- Accessory rail along the side of a patient table.
- Section: the standard 25 × 10 mm, so that any hospital clamp fits.
- Datum: the rail's middle. Clamps 60 mm wide sit at −613, −243, 140 and 482 mm, and a post socket 86 mm wide at 767 mm. Staff slide the socket along.
- The table's frame stands 30 mm behind the rail on spacers, with M8 threads at −832, −460, −90, 280, 650 and 832 mm.
- Load: 400 N downward anywhere.
- Wiped with disinfectant after every patient; gloves and drapes brush along it.
- One on each side of the table, 600 a year.

The post socket has to slide past the fixings, so nothing may stand proud of the front. Six countersunk M8 screws lie flush in the 10 mm thickness.

The longest span between them is 372 mm. With 400 N in its middle the stress is 400 × 372 / 4 / (10 × 25² / 6) = 36 MPa, far below what stainless steel 304 bears. That steel also needs no paint, which clamps would scrape off and disinfectant would creep under.

The rail is 1,708 mm long, so it reaches past the last socket and ends 22 mm beyond the outer screws. Both ends are full half circles, which don't catch drapes. It is laser-cut from 10 mm plate, and the outline is chamfered and the screw holes are countersunk afterwards.

Straight from the laser the edges would be square all round, and would cut gloves and snag drapes. So the whole outline has a 0.5 mm chamfer, front and back. That leaves 9 mm of the 10 mm thickness flat for clamps to bear on.

The model, in build123d:

```python
"""Side rail."""

from collections import namedtuple
from functools import cache
from build123d import *

ADD = Mode.ADD
CUT = Mode.SUBTRACT


def grid(centre, across, along):
    return [centre * Pos(u, v) for u in across for v in along]


def rod(places, diameter, z0, z1, mode=ADD):
    """A cylinder along the z axis of each place."""
    one = Solid.make_cylinder(diameter / 2, abs(z1 - z0), Plane((0, 0, min(z0, z1))))
    add([one.moved(p) for p in (places if isinstance(places, list) else [places])], mode=mode)


def bore(places, diameter, z0, z1):
    rod(places, diameter, z0, z1, CUT)


FLAT = "ISO10642"
CLEARANCE = {3: 3.4, 4: 4.5, 5: 5.5, 6: 6.6, 8: 9, 10: 11, 12: 13.5, 16: 17.5}
COUNTERBORE = {4: 8, 5: 10, 6: 11, 8: 15, 10: 18, 12: 20}
WALL = 4
Bolts = namedtuple("Bolts", "kind d length grip places sunk", defaults=[0])


def clear(*patterns):
    for b in patterns:
        bore(b.places, CLEARANCE[b.d], 1, -b.grip - (0.5 if b.grip <= WALL else 0))
        if b.kind == FLAT:
            cone = Solid.make_cone(b.d / 2, 1.12 * b.d + 0.5, 0.62 * b.d + 0.5, Plane((0, 0, -0.62 * b.d)))
            add([cone.moved(p) for p in b.places], mode=CUT)
        elif b.sunk:
            bore(b.places, COUNTERBORE[b.d], 1, -b.sunk)


BEAM_OUT = 235
SIDE_RAIL_X0 = -395
SIDE_RAIL_X1 = 1305
SIDE_RAIL_Y = 270
SIDE_RAIL_HIGH = 25
SIDE_RAIL_T = 10
SIDE_RAIL_EDGE = 0.5  # the chamfer round the outline, which gloves and drapes brush along
SPACER_LONG = SIDE_RAIL_Y - SIDE_RAIL_T / 2 - BEAM_OUT
SIDE_RAIL_HOLES = Bolts(FLAT, 8, 55, SIDE_RAIL_T + SPACER_LONG, grid(Pos(0, 0, SIDE_RAIL_T), (-832, -460, -90, 280, 650, 832), [0]))


@cache
def make_side_rail():
    with BuildPart() as rail:
        with BuildSketch():
            SlotOverall(SIDE_RAIL_X1 - SIDE_RAIL_X0 + 8, SIDE_RAIL_HIGH)
        extrude(amount=SIDE_RAIL_T)
        chamfer([e for side in rail.faces().filter_by(Plane.XY) for e in side.edges()], SIDE_RAIL_EDGE)
        clear(SIDE_RAIL_HOLES)
    return rail.part


result = make_side_rail()
```
